A model-aircraft servo hangs on its tray by two lugs, and this part, two to a lug, cushions them from the airframe's vibration.
- Lug: 2.2 mm thick, with a round seat of 4.2 mm that opens to the lug's edge through a 3.2 mm mouth
- It is pushed in sideways by hand and must stay in while the servo is handled
- A brass eyelet, 2.6 mm outside, goes through it when the servo is installed; the tray lies below
- Under the lug a wall stands 2.75 mm from the seat's axis; the part may touch it
- Worst load, with the servo stalled: about 30 N along the axis and 15 N sideways
- Traces of fuel and grease
- Needed: 240,000 a year

NBR suits a part that must give under vibration and may meet fuel and grease. It is compression moulded between two halves that meet in a plane through its axis, so the waist is no undercut; pins form the bore.

The waist copies the seat: 4.2 mm across and 2.2 mm long. With a 2.6 mm bore, 0.8 mm of rubber is left between eyelet and lug. The bore is empty when the grommet is pushed in, so the waist can fold through the 3.2 mm mouth.

A flange 2 mm thick on each side keeps the lug off the tray and the screw head. The flanges are 5.5 mm across, which just reaches the wall under the lug. They overlap the seat's rim by only 0.65 mm, and not at all at the mouth. That is little for 30 N, so pull-through has to be tested with the eyelet in place. Both ends are alike, so it can't go in upside down.

CAD program (FreeCAD, mm):

```python
"""Grommet."""

import math

import FreeCAD as App
import Part
from FreeCAD import Vector

EDGE_R = 0.3
LUG_T = 2.2
SEAT_D = 4.2
GROMMET_D, GROMMET_BORE, GROMMET_FLANGE, GROMMET_R = 5.5, 2.6, 2.0, 1.2


def rims_at(shape, z, d):
    """The circular edges of diameter d at height z."""
    return [e for e in shape.Edges
            if isinstance(e.Curve, Part.Circle)
            and abs(e.CenterOfMass.z - z) < 1e-4
            and abs(e.Curve.Radius - d / 2) < 0.04]


waist, top, r = LUG_T / 2, LUG_T / 2 + GROMMET_FLANGE, GROMMET_D / 2
bore_r, seat_r = GROMMET_BORE / 2, SEAT_D / 2
c = EDGE_R * math.sqrt(0.5)

dome = Part.Ellipse(
    Vector(r - GROMMET_R, 0, top),
    Vector(r, 0, waist + EDGE_R),
    Vector(r - GROMMET_R, 0, waist + EDGE_R),
)
flange = [
    Part.LineSegment(Vector(bore_r, 0, top), Vector(r - GROMMET_R, 0, top)).toShape(),
    dome.toShape(0, math.pi / 2),
    Part.Arc(
        Vector(r, 0, waist + EDGE_R),
        Vector(r - EDGE_R + c, 0, waist + EDGE_R - c),
        Vector(r - EDGE_R, 0, waist),
    ).toShape(),
    Part.LineSegment(Vector(r - EDGE_R, 0, waist), Vector(seat_r, 0, waist)).toShape(),
]
seat = Part.LineSegment(Vector(seat_r, 0, waist), Vector(seat_r, 0, -waist)).toShape()
mirrored = [e.mirror(Vector(0, 0, 0), Vector(0, 0, 1)) for e in reversed(flange)]
bore = Part.LineSegment(Vector(bore_r, 0, -top), Vector(bore_r, 0, top)).toShape()

profile = Part.Wire(flange + [seat] + mirrored + [bore])
grommet = Part.Face(profile).revolve(Vector(0, 0, 0), Vector(0, 0, 1), 360)
grommet = grommet.makeFillet(
    EDGE_R / 2,
    rims_at(grommet, top, GROMMET_BORE) + rims_at(grommet, -top, GROMMET_BORE),
)

result = grommet
Part.show(result)
```
